- Job: frame the top opening of a small waterproof hull and take the lid's screws.
- Datum: centre of the opening, on the sealing face.
- Below: welded aluminium walls, 124 × 392 mm outside, 3 mm thick on the long sides and 2 mm at the ends.
- Above: a 116 × 384 mm lid on a flat, soft gasket of the same outline.
- Lid screws: 16 of M5. Fourteen are at x = ±52 mm, at y = 0, ±62, ±124 and ±186 mm; two are at x = 0, y = ±186 mm. They reach 5.7 mm below the sealing face, and each has a bonded seal under its head.
- Each screw pulls with about 1 kN.
- A tray of 86 × 272 mm must pass through the opening.
- Wet, gritty pipes; sealed to IP67.
- 12 a year.

The rim has to join the walls by welding, stay flat under a gasket and hold threads. I cut it from 6 mm 5052 plate by laser, which welds readily to the walls and needs no tooling for 12 a year.

Six millimetres holds the full 5.7 mm of screw. At 1 kN the thread's cylinder shears at 1000 / (π × 5 × 5.7) = 11 MPa. The holes go right through into the hull, so the bonded seals under the screw heads have to keep water out of them.

The outline follows the walls at 124 × 392 mm. The opening is 94 × 362 mm, so the rim is 15 mm wide and the tray passes with 4 mm a side. Under the gasket this leaves a band 11 mm wide, with the screws near its middle.

The outer top edge is rounded to 2 mm, which stops short of the gasket. The holes are drilled and tapped after welding, so that weld distortion does not shift them from the lid's pattern. The threads and the sealing face are masked when the hull is powder coated.

The part in OpenSCAD (millimetres):

```openscad
// Hull rim. z = 0 is its underside, on the walls; the sealing face is at z = 6.

$fn = 96;
eps = 0.01;

HULL_W = 124;
HULL_L = 392;
RIM_T = 6;
RIM_W = 15;
RIM_R = 3;
HATCH_R = 6;
EDGE_R = 2; // outer top edge
LID_SCREW_X = 52;
LID_SCREW_PITCH = 62;
LID_SCREWS = [
    for (x = [LID_SCREW_X, -LID_SCREW_X], k = [-3:3]) [x, k * LID_SCREW_PITCH],
    for (k = [-3, 3]) [0, k * LID_SCREW_PITCH]
];

module rounded_rectangle(w, l, r) {
    offset(r = r) square([w - 2 * r, l - 2 * r], center = true);
}

// Round post with a filleted top edge
module corner_post() {
    rotate_extrude()
        polygon(concat(
            [[0, 0], [RIM_R, 0]],
            [for (i = [0:24]) let (a = i * 90 / 24)
                [RIM_R - EDGE_R + EDGE_R * cos(a), RIM_T - EDGE_R + EDGE_R * sin(a)]],
            [[0, RIM_T]]
        ));
}

difference() {
    hull()
        for (x = [-1, 1], y = [-1, 1])
            translate([x * (HULL_W / 2 - RIM_R), y * (HULL_L / 2 - RIM_R), 0])
                corner_post();

    translate([0, 0, -eps])
        linear_extrude(RIM_T + 2 * eps)
            rounded_rectangle(HULL_W - 2 * RIM_W, HULL_L - 2 * RIM_W, HATCH_R);

    for (p = LID_SCREWS)
        translate([p[0], p[1], -eps])
            cylinder(r = 5 / 2, h = RIM_T + 2 * eps);
}
```
